Two of these close the ends of a magnet rotor, one at each end, so 12,000 a year.

Seen from the shaft axis, the magnets lie between radius 39.1 and 43.1, and a tape binding ends at 43.4. The rotor turns in a bore of 44 radius and has to be slid into it endwise. The shaft's seat is 34.1 mm in diameter. The front disc comes up against a collar 40 across. At the rear, 8 mm of seat is left beyond the iron, whose exact end varies by up to 1 mm.

The discs keep the iron and the magnets from moving endwise. They also give the balancing machine metal to drill away. They must not draw the magnets' field out at the ends. Speed reaches 5,000 rpm, and the rotor about 100 °C.

Plain steel across the magnets' ends would short-circuit part of their field, so the disc is of 304 stainless. It is blanked from 3 mm sheet, and only the bore is turned.

An outside of 84 covers 2.9 of the magnets' 4 mm, enough to stop them. It stays 1.4 inside the binding, so the disc can't touch the stator bore as the rotor slides in.

The bore is 34.04, tight on the 34.1 seat by up to 0.06. Stainless grows more than the shaft, which over 80 K costs about 0.015 of the fit, so the discs are also bonded to the iron. Being pressed on, the rear disc can stop wherever the iron ends, and no groove or spacer has to match the stack.

A 0.5 chamfer on one side of the bore starts the disc on the shaft. The faces are otherwise plain, free for balancing holes.

The part in build123d (millimetres):

```python
"""End disc. Non-magnetic; it closes the stack. The spots that balancing drills into it differ on each rotor and are left off"""

from build123d import *

lead_in = 0.5  # chamfer on the side of the bore that goes onto the shaft first
disc_d = 84
disc_bore = 34.04
disc_t = 3


def outline(points, plane=Plane.XY):
    """A face through the points (u, v) or (u, v, corner radius)."""
    with BuildSketch(plane) as face:
        Polygon(*[p[:2] for p in points], align=None)
        for radius in {p[2] for p in points if len(p) > 2}:
            spots = [Vector(p[:2]) for p in points if p[2:] == (radius,)]
            fillet([v for v in face.vertices() if any((Vector(v) - s).length < 1e-6 for s in spots)], radius)
    return face.sketch


def half(points):
    """The half section (r, z) of a round piece."""
    return outline(points, Plane.XZ)


with BuildPart() as disc:
    revolve(half([(disc_bore / 2 + lead_in, 0), (disc_d / 2, 0), (disc_d / 2, disc_t), (disc_bore / 2, disc_t), (disc_bore / 2, lead_in)]), Axis.Z)

result = disc.part
```
